Paint, lacquer and solvent at up to 6 bar must be kept from creeping back along a 2 mm ground needle that slides 3 mm at every mark. Your part is the seal, and it should take up its own wear.

The needle leaves the paint through a 2.5 mm passage. Take the passage's rear edge as datum. From there the floor of the pocket opens backwards as a 118° cone to 8.5 mm diameter. The seal slides in a 5.5 mm bore, which starts 1.5 mm behind the datum. A flat, spring-loaded cup pushes it forward, with 40 N when the cup's face is 3.3 mm behind the datum. Only 14 N is there to close the needle, so keep the grip light. It must work from 5 to 80 °C. Yearly need: 1,500.

PTFE stands the solvents and slides with little drag, and at this number it is simply turned from rod.

The spring's 40 N has to do two jobs: seal on the pocket's floor and close the seal on the needle. So the nose is narrow. It bears on the 118° floor only from 2.5 to 3.8 mm diameter, 6.4 mm² seen end-on, which gives 6 MPa against 0.6 MPa of paint. Behind this land a steeper 60° cone rises to the 5.4 mm body and stays clear of the floor. The floor wedges the nose inwards, so the lip closes as it wears.

Only the first 1 mm of the bore is 2.0 mm and grips the needle. The rest is 2.1 mm, so the 14 N closing force has little drag to overcome. The body is 3.3 mm long overall and has 0.05 mm of play a side in its bore, free to creep forward.

The model, in FreeCAD:

```python
"""Packing."""

from math import radians, tan

import FreeCAD as App
import Part
from FreeCAD import Vector


def point(d, angle=118):
    """Length of a drill's point."""
    return d / 2 / tan(radians(angle / 2))


BREAK = 0.2  # broken edge
CLEAR = 0.1  # plain clearance holes
PASSAGE_D = 2.5
NEEDLE_D = 2
PACKING_D, PACKING_L, PACKING_LAND_D, PACKING_ANGLE = 5.4, 3.3, 3.8, 60  # it bears on the pocket's floor only inside the land
PACKING_LIP = 1  # only this length grips the needle, so that the needle spring overcomes it

land = point(PACKING_LAND_D - PASSAGE_D)
nose = land + point(PACKING_D - PACKING_LAND_D, PACKING_ANGLE)
bore_d = NEEDLE_D + CLEAR

# the spring wedges its narrow nose on the pocket's floor, and so closes the lip as it wears
outline = [  # (x, diameter)
    (0, NEEDLE_D),
    (0, PASSAGE_D),
    (land, PACKING_LAND_D),
    (nose, PACKING_D),
    (PACKING_L - BREAK, PACKING_D),
    (PACKING_L, PACKING_D - 2 * BREAK),
    (PACKING_L, bore_d + 2 * BREAK),
    (PACKING_L - BREAK, bore_d),
    (PACKING_LIP, bore_d),
    (PACKING_LIP - point(CLEAR), NEEDLE_D),
]
points = [Vector(x, d / 2, 0) for x, d in outline]
profile = Part.Face(Part.makePolygon(points + points[:1]))
packing = profile.revolve(Vector(0, 0, 0), Vector(1, 0, 0), 360)

result = packing
Part.show(result)
```
